An ankle exosuit lifts the wearer's heel through a forked block, which swings on a pin behind the shoe. This part joins that pin to a steel band round the sole. Distances are from the back of the sole, heights from the floor.

- The band is 3.42 mm thick and covers heights 11.5 to 34 mm at the back. It has a slot 6.5 mm wide and 6.15 mm high, centred at 23 mm.
- The pin is 5 mm across, 29 mm behind the sole and 39 mm high. It turns in a bush 7 mm outside and 5 mm long.
- The block's fork is 7.2 mm wide, and its web passes 9 mm above the pin's centre.
- Slack, the block must not fall back more than about 55 degrees from upright.
- Pull: 300 N in use, 440 N at worst, from 18 degrees forward to 23 degrees back of upright.
- 20 a year.

The band is steel, so I cut the lug from S355 plate and weld it on. At 6.35 mm it fits the slot, holds the whole bush and leaves 0.4 mm on each side in the fork.

A tenon 6 mm high sets its place in the slot and stops 0.15 mm short of the sole. It only locates; a fillet weld down each side of the root takes the pull. The root is 20.5 mm high, nearly all that the band offers. With the pull 18 degrees forward the arm to the root is about 29 mm. The two 3 mm welds have throats of 2.1 mm, so they see 440 × 29 / (4.2 × 20.5² / 6) = 43 MPa in bending.

Round the bush the eye has a radius of 6.5 mm, which clears the web by 2.5 mm. Behind it the outline runs out to a small nose, centred 9.5 mm from the pin. The falling web lands on that nose at 52 degrees, so no separate stop is needed. Straight tangents join eye, nose and root.

The model, in build123d:

```python
"""Heel lug. Flat: x runs forward from the back of the sole, y up from the floor. The tenon locates it in the band, and a 3 mm fillet weld down each side of its root carries the pull."""

from build123d import *

BAND_T = 3.42
LUG_T, LUG_ROOT, LUG_TENON, LUG_R = 6.35, (13, 33.5), (20, 26), 6.5
LUG_NOSE = (9.5, 1.5)  # distance behind the pin, and radius: a slack block falls back onto it
LUG_BUSH = (5, 7, 5)  # ISO 3547
PIN_Y, PIN_Z = -29, 39  # the pin's centre: behind the sole, and above the floor

low, high = LUG_TENON
with BuildPart() as lug:
    with BuildSketch():
        with Locations((PIN_Y, PIN_Z)):
            Circle(LUG_R)
        with Locations((PIN_Y - LUG_NOSE[0], PIN_Z)):
            Circle(LUG_NOSE[1])
        with Locations((-BAND_T, LUG_ROOT[0])):
            Rectangle(3, LUG_ROOT[1] - LUG_ROOT[0], align=(Align.MAX, Align.MIN))
        make_hull()
        with Locations((-BAND_T, low)):
            Rectangle(BAND_T - 0.15, high - low, align=(Align.MIN, Align.MIN))
        with Locations((PIN_Y, PIN_Z)):
            Circle(LUG_BUSH[1] / 2, mode=Mode.SUBTRACT)
    extrude(amount=LUG_T)

result = lug.part
```
